- Sits between a robot's tool bracket and a flat-backed dome camera, hides the bracket and holds the camera.
- Datum: underside of the bracket's brim, on the tool axis; z toward the camera.
- Bracket: brim 82 mm across, 2.5 thick, with three M3 clearance holes on a 72 mm circle, the first at x +36. Inside it a crown 60.6 mm across, with screw heads up to z 20.5.
- Camera, 0.32 kg: 111 mm across; its back plate is 105.4 mm across and 3 thick, with M3 threads on the same circle, 7 deep, which run on into bosses inside the camera.
- M3 × 30 screws come from the bracket's side.
- Two camera leads, 5 and 3.5 mm, with moulded plugs, start at x −38 and leave toward −x.
- Indoors, up to 40 °C; the arm holds it at any angle.
- One per robot, 60 a year.

The camera's back has to clear the screw heads at z 20.5, so I seat it at z 25. That height also suits the screws: 30 − 25 leaves 5 mm of thread in the camera.

Three pillars 9 mm across carry the camera. The screws run through them, so the clamping force goes straight from brim to camera and the skin around it only has to look tidy and keep its shape. A skin like that, with pillars inside, suits powder printing in PA12 and needs no mould.

Below, an 82.6 mm recess drops over the brim and a 61 mm bore centres on the crown. Outside, the bowl widens from 97 mm to the camera's 111 mm. The 2.5 mm rim surrounds the back plate and stops at z 27.8, just short of the camera's band.

The leads' notch is 7 mm wide and open at the bottom edge. They are laid in sideways, so their plugs never have to pass through a narrow hole.

The part in CadQuery (millimetres):

```python
"""Camera bowl. Hides the bracket and the camera's lead, and carries the flat camera on three pillars. The lead is laid into its notch."""

import cadquery as cq

LEAD = 0.4  # lead-in chamfer
CAMERA_D = 111
CAMERA_FOOT_D = 97
CAMERA_BASE_H = 28
CAMERA_PCD, CAMERA_PLATE_T, BOWL_BORE, BOWL_T, BRIM_T = 72, 3, 61, 2.5, 2.5
CLEAR = {2: 2.4, 2.5: 2.9, 3: 3.4, 4: 4.5, 5: 5.5, 6: 6.6}


def section(*points):
    """Half section of a round piece from (diameter, z) corners; a third number chamfers that corner."""
    corners = [cq.Vector(p[0] / 2, p[1]) for p in points]
    outline = []
    for k, (point, here) in enumerate(zip(points, corners)):
        beside = (corners[k - 1], corners[(k + 1) % len(corners)]) if len(point) > 2 else ()
        outline += [here + (other - here).normalized() * point[2] for other in beside] or [here]
    return cq.Workplane("XZ").polyline([(p.x, p.y) for p in outline]).close()


BRIM_D = CAMERA_PCD + 10
CAMERA_SEAT = CAMERA_BASE_H - CAMERA_PLATE_T

waist, rim, floor = CAMERA_D - 4, CAMERA_BASE_H - 0.2, BRIM_T + 3
bowl = section(
    (BRIM_D + 0.6, 0),
    (CAMERA_FOOT_D, 0, 2),
    (waist, CAMERA_BASE_H / 2),
    (CAMERA_D, rim),
    (CAMERA_D - 2 * BOWL_T, rim),
    (CAMERA_D - 2 * BOWL_T, CAMERA_SEAT - 1),
    (waist - 2 * BOWL_T, CAMERA_BASE_H / 2),
    (CAMERA_FOOT_D - 1, floor),
    (BOWL_BORE, floor),
    (BOWL_BORE, BRIM_T, LEAD),
    (BRIM_D + 0.6, BRIM_T),
).revolve(360, (0, 0, 0), (0, 1, 0))

pillars = (
    cq.Workplane("XY", origin=(0, 0, BRIM_T))
    .polarArray(CAMERA_PCD / 2, 0, 360, 3)
    .circle(4.5)
    .extrude(CAMERA_SEAT - BRIM_T)
)
notch = cq.Workplane("YZ").slot2D(20 + 7, 7, 90).extrude(-CAMERA_D)
screws = (
    cq.Workplane("XY")
    .polarArray(CAMERA_PCD / 2, 0, 360, 3)
    .circle(CLEAR[3] / 2)
    .extrude(CAMERA_SEAT)
)

result = bowl.union(pillars).cut(notch).cut(screws)
```
